A 600 kg take-out robot stands on two upright square steel tubes, 150 mm wide with 9 mm walls, which must be joined to the top of a press's fixed platen, where 700 x 400 mm is free. The platen has eight M20 threads in two rows 260 mm apart, at 0, 170, 340 and 510 mm along each row; on the same scale the tubes stand at 113 and 397 mm, midway between the rows. When the robot's carriage runs into its end stop, it tilts the joint lengthwise with about 18 kN m; the hall is oily, and 120 are needed a year.

The part spreads two tubes over eight screws, so a flat plate that the tubes are welded to is enough. I cut it from 25 mm S235 by laser, holes included.

Tilting about the plate's end, 18 kN m pulls each screw of the farthest pair with about 10 kN. They sit 38 mm outside the tube's wall, so the plate bends with 2 x 9.9 kN x 38 mm = 752 N m. Over 350 x 25 mm that is 21 N/mm2. The pressed end bends more: its edge, 83 mm outside the other tube's wall, bears the pull of all eight screws, 43 kN. Less the small share of the pair beside it, that makes 3.5 kN m, or 96 N/mm2, where S235 of this thickness yields at 225. The thickness is chosen for stiffness and a flat seat after welding, as strength alone would allow less.

The plate measures 600 x 350 mm, which leaves 45 mm from every outer hole's centre to the edge. The holes are 22 mm, for some play on the platen's threads. Their centres lie 55 mm outside the tubes' sides, so a socket fits past the weld. Corners have a 15 mm radius, and the cut edges are broken by 0.3 mm so that paint holds on them.

The part in CadQuery (millimetres):

```python
"""Riser base. It lies on the platen at z = 0; x = 0 is 335 along from the first pair of threads, y = 0 midway between the rows."""

import cadquery as cq

CLEAR = {3: 3.4, 4: 4.5, 5: 5.5, 6: 6.6, 8: 9, 10: 11, 12: 13.5, 16: 17.5, 20: 22}
EDGE_BREAK = 0.3  # on the cut edges of pieces that are too large to tumble
BASE_T = 25
PLATEN_BOLTS = [(x, y) for x in (-335, -165, 5, 175) for y in (-130, 130)]  # M20 into the fixed platen


def riser_base_blank():
    return (
        cq.Workplane("XY")  # platen foot 600 x 350
        .moveTo(-80, 0)
        .rect(600, 350)
        .extrude(BASE_T)
        .edges("|Z")
        .fillet(15)
        .faces(">Z")
        .workplane(origin=(0, 0, BASE_T))
        .pushPoints(PLATEN_BOLTS)
        .hole(CLEAR[20])
    )


blank = riser_base_blank()

result = blank.faces("|Z").edges().chamfer(EDGE_BREAK)
```
